Players set the height of a ball launcher's aim by tipping its head, then lock it with this part, using two fingers and no tool.

- Datum: outer face of the fork's cheek, z = 0, outward positive.
- The cheek is 2.5 mm thick, with a curved slot 4.4 mm wide.
- Behind it, the tipping tube holds a 4 mm long M4 thread that starts at z = -2.55. Tightening squeezes the cheek between tube and part.
- Balls pass behind the tube's wall: nothing may reach deeper than z = -7.1.
- The slot's centre line runs 14 mm from the pivot. The head's weight makes 0.30 N m about that pivot.
- The pivot's screw head, 7 mm across, stands 2 mm proud, 14 mm from the stud.
- It is loosened every session and comes off for cleaning.
- Quantity: 20,000 a year.

First, the force. Friction acts on both faces of the cheek, 14 mm from the pivot. With a coefficient of 0.2, holding 0.30 N m takes 0.30 / (2 x 0.2 x 0.014) = 54 N. With the same coefficient, the slope and friction of an M4 thread act on an arm of 0.52 mm and take 0.52 mm x 54 N = 28 N mm. The neck's face rubs on the cheek about 3.4 mm from the axis and takes 0.2 x 3.4 mm x 54 N = 37 N mm. Together that is 65 N mm, or 5.4 N along the rim of a 12 mm grip at each of two fingers. On smooth brass, with a coefficient of about 0.3, the fingers must pinch with 5.4 / 0.3 = 18 N; an adult can give some 50 N. So 12 mm is enough, and it leaves 4.5 mm to the pivot's screw head.

The stud is 7 mm long: it fills the whole 4 mm thread and stops short of the balls. A 9 mm neck bears on the cheek with 2.3 mm of land on each side of the slot. The neck is 6 mm long and the grip 16 mm, with chamfered edges for the fingers.

All of it is round about one axis, so it is turned, threaded and parted off in one chucking. Free-cutting brass makes that quick, and its thread won't rust from damp hands.

CAD program (CadQuery, mm):

```python
"""Pitch knob. Origin on the face that bears on the cheek; the M4 stud points to -z."""

import cadquery as cq

LOCK_D = 4
KNOB_D, KNOB_L, KNOB_NECK_D, KNOB_NECK_L, KNOB_STUD_L = 12, 16, 9, 6, 7
KNOB_CHAMFER = 0.8
STUD_CHAMFER = 0.5

top = KNOB_NECK_L + KNOB_L
knob = (
    cq.Workplane("XZ")
    .polyline([
        (0, -KNOB_STUD_L),
        (LOCK_D / 2, -KNOB_STUD_L),
        (LOCK_D / 2, 0),
        (KNOB_NECK_D / 2, 0),
        (KNOB_NECK_D / 2, KNOB_NECK_L),
        (KNOB_D / 2, KNOB_NECK_L),
        (KNOB_D / 2, top),
        (0, top),
    ])
    .close()
    .revolve(360, (0, 0, 0), (0, 1, 0))
)
knob = knob.edges("%CIRCLE").edges(cq.selectors.RadiusNthSelector(-1)).chamfer(KNOB_CHAMFER)
knob = knob.faces("<Z").edges().chamfer(STUD_CHAMFER)

result = knob
```
